In a hoist's load brake, a ratchet is squeezed between this flange and a hub that screws along the same shaft. Datum: the flange's working face, positive toward the hub.

A friction ring, 146/106 mm and 1.5 mm thick, is bonded to that face. The ratchet, bore 106, runs from 1.5 to 9.1 and needs a bearing. The hub's face is at 10.6. A 10 mm pin in the hub, at radius 31, reaches back to 3.6; it must stop the hub after about 0.8 mm of unscrewing, yet allow 1.5 mm of wear. The screw's lead is 18 mm.

The shaft offers 12 gear teeth, module 2.5 with a profile shift of 0.4, turned down to 30.9 mm, from a shoulder at -5.9 up to 3.6. A gear turns behind, its face at -7.4; its circlip's lugs stand to -5.6 near radius 74.

Worst case: 24 kN of clamp and 135 Nm, in oil. 3,000 a year.

The flange turns with the shaft, so it is broached to fit the shaft's own teeth; no key is needed. Over 9.5 mm of length, 12 flanks 1.2 mm high carry 135 Nm at about 66 MPa. The clamp passes straight into the shoulder.

The disc is 148 mm across and 5.9 mm thick, which leaves 1.5 mm to the gear behind. Toward the rim its back slopes until 3.5 mm remain, and so clears the circlip's lugs. A boss of 105.9 mm, standing 8.6 mm high, carries the ratchet.

The hub's pin runs in a curved slot in that boss, 12 mm wide. From its new position it can turn back about 17°, which is 0.8 mm of the screw. Forward, as the rings wear, the slot is long enough for 59°, and its floor lies 2 mm beyond the pin's end, so that the pin meets it after 40°. But the pin doesn't always start where it is drawn: the flange fits the shaft only every 30°, which can leave the pin as much as 35° from the slot's rear end. The hub then unscrews 1.75 mm, and forward the slot ends after 41°, again at 2 mm of wear. So on whichever tooth the flange sits, 0.5 mm is left beyond the 1.5 mm of wear, for tolerances and for the bending of flange and hub. With its floor 0.5 mm higher the slot would leave nothing for them, and 12° shorter it could end at 1.4 mm of wear; a pin that stands on the floor or against the slot's forward end takes the clamp off the rings: the load could slip. The floor is 1.6 mm above the working face, with 7.5 mm of steel under it; a deeper one would gain nothing, as the boss too ends 2 mm from the hub. To hold the unscrewing near 0.8 mm on every hoist, the shaft's screw must be cut in step with its teeth, and the hub's thread in step with its pin. Without the stop the hub would unscrew, and the motor couldn't drive an empty hook down.

42CrMo4 is forged, turned, milled and broached, then nitrided. The ratchet's seat is ground.

The part in build123d (millimetres):

```python
"""Brake flange. Its boss carries the ratchet; the end of its slot stops the hub, so that the motor can drive the chain down.
z runs toward the hub, and the working face, the brief's datum, lies at z = 124.4."""

from math import acos, atan, copysign, cos, degrees, hypot, pi, radians, sin, tan
from build123d import *

SLOW_M = 2.5
SLOW_PINION = 12
SHIFT, BACKLASH = 0.4, 0.08
SECOND_PINION = (SLOW_M, SLOW_PINION, SHIFT)
SPLINE_PLAY, SPLINE_BACKLASH = 0.04, 0.1  # over the tips, and further on the flanks for what hardening moves
UNDERCUT_R = 0.6
UNDERCUT_DEPTH = 0.3
UNDERCUT_L = 2.5
BRAKE_FLANGE = (118.5, 124.4)
FLANGE_END = 133
LOAD_BRAKE_D = 148
RATCHET_BORE = 106
BRAKE_RIM_T = 3.5
RATCHET_SEAT_D = RATCHET_BORE - 0.1
STUB_D = 31
STUB_BORE = 28.5
STOP_PIN_R = 31
STOP_SLOT = (-57, 15)  # so many degrees to screw in as the rings wear, and to back off
STOP_SLOT_W = 12
STOP_SLOT_FLOOR = 126  # 2 beyond the pin's end while the rings are new
CUT, COMMON = Mode.SUBTRACT, Mode.INTERSECT
ORIGIN = ((0, 0),)


def polar(r, angle):
    return r * cos(radians(angle)), r * sin(radians(angle))


def outline(points):
    """A polygon; a third number rounds that corner."""
    if sum(a[0] * b[1] - a[1] * b[0] for a, b in zip(points, [*points[1:], points[0]])) < 0:
        points = points[::-1]
    face = Face(Wire.make_polygon([p[:2] for p in points]))
    for x, y, radius in (p for p in points if len(p) == 3):
        face = face.fillet_2d(radius, [min(face.vertices(), key=lambda v: hypot(v.X - x, v.Y - y))])
    return Sketch([face])


def toothed(flank, root, teeth, turn=0):
    """A toothed section; the flank is (radius, half the tooth's angle) from foot to tip."""
    (start, foot), (tip, _), edges, step = flank[0], flank[-1], [], 360 / teeth
    for middle in (turn + step * k for k in range(teeth)):
        rise, fall = ([Vector(polar(r, middle + side * a)) for r, a in flank] for side in (-1, 1))
        edges += [Edge.make_spline(rise), Edge.make_three_point_arc(rise[-1], polar(tip, middle), fall[-1]), Edge.make_spline(fall[::-1]),
                  Edge.make_three_point_arc(*(polar(root, middle + a) for a in (foot, step / 2, step - foot)))]
        if root < start:
            edges += [Edge.make_line(polar(root, middle - foot), rise[0]), Edge.make_line(fall[0], polar(root, middle + foot))]
    return Face(Wire(edges))


def involute(module, teeth, shift=0, helix=0, turn=0, backlash=BACKLASH):
    """The section of a 20 degree gear, with a tooth at the angle turn."""
    pressure = atan(tan(radians(20)) / cos(radians(helix)))
    pitch = module * teeth / 2 / cos(radians(helix))
    base, tip, root = pitch * cos(pressure), pitch + module * (1 + shift), pitch - module * (1.25 - shift)
    half = (pi / 2 + 2 * shift * tan(radians(20))) / teeth - backlash / 2 / pitch + tan(pressure) - pressure
    start = max(base, root)
    radii = [start + (tip - start) * (k / 5) ** 1.5 for k in range(6)]
    return toothed([(r, degrees(half - tan(acos(base / r)) + acos(base / r))) for r in radii], root, teeth, turn)


def splined_bore(module, teeth, shift=0):
    return involute(module, teeth, shift + SPLINE_PLAY / module, backlash=BACKLASH - SPLINE_BACKLASH)


def pad(sketch, start, end, mode=Mode.ADD, plane=Plane.XY):
    extrude(plane.offset(start) * sketch, end - start, dir=plane.z_dir, mode=mode)


def boss(d, start, end, places=ORIGIN, plane=Plane.XY, mode=Mode.ADD):
    with BuildSketch() as sketch:
        with Locations(*places):
            Circle(d / 2)
    pad(sketch.sketch, start, end, mode, plane)


def hole(d, start, end, places=ORIGIN, plane=Plane.XY):
    boss(d, start, end, places, plane, CUT)


def turned(profile, mode=Mode.ADD):
    """Revolves (radius, z) points about z."""
    revolve(Plane.XZ * outline(profile), Axis.Z, mode=mode)


def shaft_profile(start, steps, lead=0.5):
    """The (radius, z) outline of (diameter, up to z) steps; both ends are chamfered, and low steps are coned."""
    (first, _), (last, end) = steps[0], steps[-1]
    points = [(first / 2 - lead, start), (first / 2, start + lead)]
    for (d, z), (onward, _) in zip(steps, steps[1:]):
        cone = copysign(1.5, onward - d) if abs(onward - d) < 1.7 else 0
        points += [(d / 2, z + min(cone, 0)), (onward / 2, z + max(cone, 0))]
    return [*points, (last / 2, end - lead), (last / 2 - lead, end)]


def solid_of(profile, mode=Mode.ADD):
    """Revolves an outline, closed along the axis."""
    turned([(0, profile[0][1]), *profile, (0, profile[-1][1])], mode)


def undercuts(profile, seats):
    """The outlines of the grinding reliefs where seats of those diameters meet a shoulder, each from the seat to the shoulder."""
    found = []
    for points in (profile, profile[::-1]):
        for (r, start), (foot, shoulder), (top, level) in zip(points, points[1:], points[2:]):
            if 2 * r in seats and foot == r and top > r and level == shoulder:
                back, floor = copysign(1, start - shoulder), r - UNDERCUT_DEPTH
                found.append([(r + UNDERCUT_DEPTH, shoulder + back * (UNDERCUT_L + UNDERCUT_DEPTH / tan(radians(15)))),
                              (floor, shoulder + back * (UNDERCUT_L - UNDERCUT_DEPTH / tan(radians(15)))), (floor, shoulder, UNDERCUT_R), (r + UNDERCUT_R, shoulder)])
    return found


def relieve(profile, seats):
    for corners in undercuts(profile, seats):
        turned(corners, CUT)


def stub_bore():
    with BuildSketch() as sketch:
        add(splined_bore(*SECOND_PINION))
        Circle(STUB_D / 2, mode=COMMON)
    return sketch.face()


def brake_flange_profile():
    """Its back thins toward the rim, and so clears the load gear's circlip."""
    back, face = BRAKE_FLANGE
    return [(RATCHET_BORE / 2 + 2, back), (LOAD_BRAKE_D / 2, face - BRAKE_RIM_T), *shaft_profile(back, [(LOAD_BRAKE_D, face), (RATCHET_SEAT_D, FLANGE_END)])[2:]]


with BuildSketch() as way_of_pin:
    SlotArc(Edge.make_circle(STOP_PIN_R, start_angle=STOP_SLOT[0], end_angle=STOP_SLOT[1]), STOP_SLOT_W)
with BuildPart() as part:
    solid_of(brake_flange_profile())
    relieve(brake_flange_profile(), [RATCHET_SEAT_D])
    hole(STUB_BORE, BRAKE_FLANGE[0], FLANGE_END)
    pad(stub_bore(), BRAKE_FLANGE[0], FLANGE_END, CUT)
    pad(way_of_pin.sketch, STOP_SLOT_FLOOR, FLANGE_END, CUT)

result = part.part
```
